Wires pass through the middle of a robot joint, inside a rotor that spins at 4,540 rpm. We need a tube that keeps them off the rotor, turns with the slow output, and carries the output's angle back to an encoder.

Distances run rearward from the tube's front end:

- 0 to 9: output hub, bore 9.545, bonded
- 10 to 124.5: spinning rotor, bore 11.5
- 124.7 to 128.7: ball bearing, bore 9.525, from which the tube must slide out for service
- 128.7 to 142.3: encoder hub, bore 9.545, held by an M3 set screw at 139.8; the tube ends flush with its inner seat

At both ends a bush with a 7.6 mm throat guides the wires. Magnetic encoder discs sit round the rear end. The tube carries only bearing friction. Quantity: 400 a year.

The tube needs a true outside, relieved under the set screw, and a smooth inside, so it is sawn from pipe, deburred and ground. 304 stainless is stiff in a thin wall, takes a set screw's point and hardly disturbs the magnetic discs.

The length is 142.3 mm, from one bush to the other. The outside is ground to 9.515 mm: 0.01 mm under the ball bearing's bore, so the tube is steadied there and slides while its surface is unmarked, and 0.03 mm under the hubs' bores, which leaves room for the adhesive. The rotor's bore stays 1 mm away all round.

Under the set screw, the last 4.5 mm at the rear are ground down to 9.3 mm. The screw's point raises a burr, and on the full diameter, with only 0.005 mm free on each side, the marked end could jam in the ball bearing when the tube is drawn out. The relief gives the burr 0.11 mm on each side below the bearing's bore, and leaves 0.75 mm of wall there. The 9.1 mm of full diameter ahead of it still centre the encoder hub.

The bore is 7.8 mm, slightly wider than the bushes' throats. The wires therefore rest on the bushes and never meet the tube's cut edge. That leaves a wall of 0.86 mm, ample for bearing friction.

The model, in build123d:

```python
"""Large cable tube. Turns with the output, keeps the wires off the rotor, and brings the output's angle back to the encoder. z runs forward from the tube's rear end."""

from build123d import *

class Sizes(dict):
    """A named set of sizes."""

    def __getattr__(self, name):
        return self[name]

    def __setattr__(self, name, size):
        self[name] = size


GAP = 0.5  # between faces that turn on each other
MOUNT_PLAY = 0.1
GRIP = 0.01
CORD, CORD_GROOVE = 1.5, 1.2  # O-ring section, and the depth of its groove
CRUSH_CENTRE = 0.6
BAND_SEAT = 1.2
BOSS_RECESS = 1.5  # centres the flexspline
LOCK = 5
NOSE_SHOULDER = 2.5  # behind the crossed roller bearing
OUTPUT_PILOT = 2.5
CAN_RELIEF = 0.4  # a motor can is so much thinner behind its pilot
REAR_BEARING = (17, 26, 5)  # 6803
TUBE_BEARING = (9.525, 15.875, 4)  # R1038
TUBE_BORE, TUBE_D = 7.8, TUBE_BEARING[0] - GRIP  # the cable tube slides out of its bearing with the output
TUBE_RELIEF = Sizes(d=9.3, length=4.5)  # at the rear end, keeps the set screw's burr below the bearing's bore
BUSH = Sizes(throat=7.6, d=13, length=3, seat=2, flare=2.4)  # keeps the bus off each end of the cable tube
BRAKE = Sizes(seat=20, flats=17.5, bore=23, pilot=30, plate=1.5, disc=2, lift=0.1, room=2, rim=7, lead_hole=4.5)
CARRIER = 4
CARRIER_SPIGOT = 1.5
READ_GAP = 1.3  # disc to board; its reader takes up 0.9
MOTOR_HUB = Sizes(d=21, nose=19.5, bore=13.4, length=9.7, bearing=3.2)
OUTPUT_HUB = Sizes(d=21, length=8.5, sleeve=11.5, screw=(3, 5), screw_z=4, screw_angle=55)
BOARD = Sizes(bore=13, thick=2, posts=47, post_angles=(-30, 30, 150, 210), boss=7, bridge=19.3)
LARGE_DRIVE = Sizes(name="Large drive board", d=92, motor_notch=(140, 35, 14), brake_notch=(180, 32, 6), ties=[(26.5, 25), (34.5, 25)], clip_in=None, clip_out=(150, 290),
                    bus_in=(34, -4), bus_out=(9, -27), motor=(5, 33.5), brake=(-33, -20), motor_plug="MR60", fuse=None)


def joint_size(**sizes):
    """The catalogue sizes of a joint's parts, and the stations along its axis that follow from them."""
    s = Sizes(**sizes)
    s.ratio = s.gear[1] + 1  # flexspline held, circular spline turning
    s.hub_z = s.gear_length - BOSS_RECESS
    s.spline_z = s.hub_z - s.spline_w
    s.race_z = s.hub_z + s.plate + GAP + NOSE_SHOULDER
    s.face_z = s.race_z + s.race[2]
    s.floor_z = s.face_z - OUTPUT_PILOT - GAP
    s.heel_z, s.nose_z = s.race_z - NOSE_SHOULDER, s.face_z + LOCK
    s.link_z = s.nose_z + GAP
    s.front_z = s.hub_z + GAP
    s.tip_z = s.front_z + s.front_bearing[2]
    s.stator_z = -s.bulkhead - 1 - s.winding
    s.stack_z = s.stator_z - s.stack
    s.spool_z = s.stack_z - 3.5
    s.brake_z = s.stack_z - s.winding - BRAKE.room
    s.carrier_z = s.brake_z - s.brake.length
    s.boss_z = s.carrier_z + s.brake.nest
    s.rear_z = s.boss_z - REAR_BEARING[2]
    s.end_z = s.carrier_z - CARRIER_SPIGOT
    s.back_z = s.carrier_z - CARRIER
    s.board_z = s.rear_z - MOTOR_HUB.length - READ_GAP
    s.disc_z = s.board_z - BOARD.thick - READ_GAP
    s.tube_z = s.disc_z - OUTPUT_HUB.length + BUSH.seat
    s.tube_length = s.floor_z - BUSH.seat - s.tube_z
    s.room, s.thread, s.lock_thread = s.spline_d + 1.4, s.spline_d + 3, s.race[1] + 2
    s.spigot, s.ring_d, s.tail = s.d - 2 * s.skirt_wall, s.d - 2 * BAND_SEAT, s.can - CAN_RELIEF
    s.ring_angles = [(k + 0.5) * 360 / s.ring[0] for k in range(s.ring[0])]
    s.nose_groove, s.skirt_seal = s.thread + 0.5 - 2 * CORD_GROOVE, s.spigot - 2 * CRUSH_CENTRE - CORD
    return s


LARGE = joint_size(  # J1 and J2
    name="Large", d=118, waist=(0.5, 50.5), seat=8, skirt=17.5, skirt_wall=5.5, play=MOUNT_PLAY, ring=(12, 5, 12),
    gear=(32, 120), spline_d=110, spline_w=14, pitch_d=81.3, gear_length=44, well=(84, 6), boss=(26, 52, 7), cup_bolts=(12, 41, 6, 16), spline_bolts=(12, 100, 5, 20),
    motor_d=85, stack=23, winding=5.5, gap_d=63, rotor_bore=51, leads_at=39.8, lead_pitch=3.2, can=96, bulkhead=11,
    shaft=25, flats=22, shaft_seal=(25, 32, 4), front_bearing=(20, 32, 7), race=(70, 100, 13), static_kn=27.7, collar=80, seal_d=90, plate=6.5,
    output=(16, 61, 5, 25), pilot=52, web=8, drive=LARGE_DRIVE, clock=15, brake=Sizes(d=76, length=17, nest=8.5, torque=3.2),
    gear_torque=(281, 459), motor_torque=2.4, amps=26, rpm=4600, rated=200, peak=335,
    grams=Sizes(spline=445, cup=178, plug=267, stack=291, winding=174, rotor=191, race=350, brake=370, lining=30))
UP = (Align.CENTER, Align.CENTER, Align.MIN)
s = LARGE

with BuildPart() as tube:
    Cylinder(TUBE_RELIEF.d / 2, TUBE_RELIEF.length, align=UP)
    with Locations((0, 0, TUBE_RELIEF.length)):
        Cylinder(TUBE_D / 2, s.tube_length - TUBE_RELIEF.length, align=UP)
    Hole(TUBE_BORE / 2)

result = tube.part
```
